A robot arm stands on a closed box, and this is one of the box's two long walls. Measured from the floor, it fills the height between the foot plate's upper face at 25 mm and the top plate's underside at 576 mm. The top plate is 740 mm long along this wall and 760 mm across. The two end walls, whose outer faces are 720 mm apart, butt against its inner face. The opposite long wall's outer face is 740 mm from this one's. In an emergency stop the arm loads the box with up to 50 kN m, either overturning it or twisting it about the vertical. The box stands indoors in coolant mist. We need 3,000 walls a year.

The wall has to close a stiff box, so I weld it on all four sides and use a plain rectangle of S235 plate, 720 x 551 mm and 12 mm thick. It is cut flat, with no bends or holes, and painted after welding.

The length ends flush with the end walls. The height is the gap between the plates, 576 - 25 = 551 mm. With its outer face 370 mm from the middle, the top plate overhangs by 10 mm, which leaves a ledge for a fillet weld.

Strength doesn't set the thickness. Twisting gives 50 kN m / (2 x 708 x 728 x 12 mm³) = 4 MPa of shear. Overturning in the plane of the two long walls gives 50 kN m / (2 x 12 x 720² / 6 mm³) = 24 MPa. I choose 12 mm for stiffness, since any lean of the box is magnified at the end of the arm.

The part in FreeCAD (millimetres):

```python
"""Pedestal side, drawn lying flat: y is the height above the floor, and the outer face lies on z = 0."""

import FreeCAD as App
import Part
from FreeCAD import Vector

PEDESTAL_H = 600
PLATE_T, WALL_T = 25, 12
PEDESTAL_X = 360
PAD_T = PLATE_T - 1

result = Part.makeBox(2 * PEDESTAL_X, PEDESTAL_H - PAD_T - PLATE_T, WALL_T, Vector(-PEDESTAL_X, PLATE_T, 0))
Part.show(result)
```
